We need the body of a fan-cooled 0.75 kW motor: it holds the stator, joins the two end shields and sheds an estimated 200 W of heat. Measure z from the drive end face.

The steel stator core, 106.1 mm across, is shrunk in from z = 15 to 127. It must not turn under 14 Nm, even hot. The iron end shields meet the frame at z = 0 and 148, with 105.96 mm spigots 4 mm long and 114 mm seats. Four M5 tie rods run outside it on the diagonals, 63 mm from the axis.

A terminal box sits on one side, 69 mm from the axis. Its M4 screws are at z = 94 and 142, 5 mm below and 15 mm above the axis, and six leads pass inside between them. Cooling air comes along the outside from a cowl 143.6 mm wide inside.

It works in dusty halls up to 40 °C. Our die caster pours only A380; expect 3,000 a year.

Heat and the terminal box decide this part. An aluminium extrusion would give the fins, but not a box seat at one end, so the frame is die cast in A380. Bore and ends are then turned.

Each side has eleven parallel fins, 7 mm apart and 1.6 mm thick at the tip, with 1.5° of draft so that they draw straight out of the die. Most reach 69 mm out from the axis, and those at the corners less, which keeps them inside the cowl's air stream. The corners stay open for the tie rods.

The wall is 4 mm between the 106 mm bore and the 114 mm outside. The core's 0.1 mm grip stretches it to about 71,000 × 0.1/106 = 67 MPa. Aluminium grows more than steel, and every 10 K takes about 0.01 mm off that grip. A 4 mm hole through the wall therefore takes a pin that stops the core turning.

The 58 x 57.6 mm pad is hollow for the leads, with four tapped bosses.

CAD program (CadQuery, mm):

```python
"""Frame, with z from the drive end face. Up is +X, and the terminal box sits toward +Y."""

from math import radians, tan
import cadquery as cq

EDGE = 0.5
LONG_TAP = (3.3, 12, 4, 10)
FRAME_Y, FRAME_LENGTH, FRAME_D, FRAME_BORE = 204, 148, 114, 106
FINS, FIN_PITCH, FIN_TIP, FIN_REACH, FIN_CORNER, DIE_DRAFT = 11, 7, 1.6, 69, 70.5, 1.5
CORE_Y = 219
CORE_LENGTH = 112
STATOR_PIN = (4, 8)
PIN_ANGLE = 225
BOX_Y = 322
PAD, PAD_WALL, PAD_BOSS = (58, 8 * FIN_PITCH + FIN_TIP), 4, 5
BOX_SCREW_U = 24
BOX_SCREWS = [(u, v) for u in (-BOX_SCREW_U, BOX_SCREW_U) for v in (-5, 15)]


def drilled(core, depth, thread, thread_depth):
    """What a 140 degree drill, and a tap after it, take out below z = 0."""
    return (
        cq.Workplane("XZ")
        .polyline([(0, 0), (thread / 2, 0), (thread / 2, -thread_depth), (core / 2, -thread_depth), (core / 2, -depth), (0, -depth - core / 2 * tan(radians(20)))])
        .close()
        .revolve(360, (0, 0), (0, 1))
    )


def box_place(height):
    """The terminal box's coordinates in the frame's, so far from the motor's axis."""
    return cq.Plane(origin=(0, height, BOX_Y - FRAME_Y), xDir=(0, 0, 1), normal=(0, 1, 0))


def pad_opening(depth):
    """The way for the leads, so deep in the pad: the pad's inside, less its screw bosses."""
    draft = depth * tan(radians(DIE_DRAFT))
    opening = (
        cq.Sketch()
        .rect(PAD[0] - 2 * (PAD_WALL + draft), PAD[1] - 2 * (PAD_WALL + draft))
        .vertices()
        .fillet(3 - draft)
        .reset()
        .push(BOX_SCREWS)
        .circle(PAD_BOSS + draft, mode="s")
        .reset()
    )
    wire = opening.faces().val().outerWire()
    return wire.moved(box_place(FIN_REACH).location * cq.Location((0, 0, -depth)))


def frame_casting():
    """The frame without its bore."""
    root = FIN_TIP / 2 + (FIN_REACH - 42) * tan(radians(DIE_DRAFT))
    fin = (
        cq.Workplane("XY")
        .polyline([(42, -root), (FIN_REACH, -FIN_TIP / 2), (FIN_REACH, FIN_TIP / 2), (42, root)])
        .close()
        .extrude(FRAME_LENGTH)
        .val()
    )
    fins = cq.Workplane("XY").rarray(1, FIN_PITCH, 1, FINS).eachpoint(lambda loc: fin.moved(loc), True)
    casting = cq.Workplane("XY").circle(FRAME_D / 2).extrude(FRAME_LENGTH)
    for angle in (0, 90, 180, 270):
        casting = casting.union(fins.rotate((0, 0, 0), (0, 0, 1), angle))
    corners = (
        cq.Workplane("XY")
        .rect(2 * FIN_CORNER, 2 * FIN_CORNER)
        .extrude(FRAME_LENGTH)
        .rotate((0, 0, 0), (0, 0, 1), 45)
    )
    casting = casting.intersect(corners)

    draft = 24 * tan(radians(DIE_DRAFT))
    pad = (
        cq.Workplane(box_place(FIN_REACH))
        .rect(*PAD)
        .workplane(offset=-24)
        .rect(PAD[0] + 2 * draft, PAD[1] + 2 * draft)
        .loft()
    )
    opening = cq.Solid.makeLoft([pad_opening(0), pad_opening(28)])
    return casting.union(pad).cut(cq.Workplane(obj=opening))


bore = cq.Workplane("XY").circle(FRAME_BORE / 2).extrude(FRAME_LENGTH)
lead_in = cq.Workplane(obj=cq.Solid.makeCone(FRAME_BORE / 2 + EDGE, FRAME_BORE / 2, 2))  # lead-in for the stator

tap = drilled(*LONG_TAP).val()
taps = cq.Workplane(box_place(FIN_REACH)).pushPoints(BOX_SCREWS).eachpoint(lambda loc: tap.moved(loc), True)

# the pin that keeps the stator from turning when the frame is hot
pin = (
    cq.Workplane("YZ", origin=(FRAME_D / 2 - STATOR_PIN[1], 0, CORE_Y - FRAME_Y + CORE_LENGTH / 2))
    .circle(STATOR_PIN[0] / 2)
    .extrude(STATOR_PIN[1])
    .rotate((0, 0, 0), (0, 0, 1), PIN_ANGLE)
)

result = frame_casting().cut(bore).cut(lead_in).cut(taps).cut(pin)
```
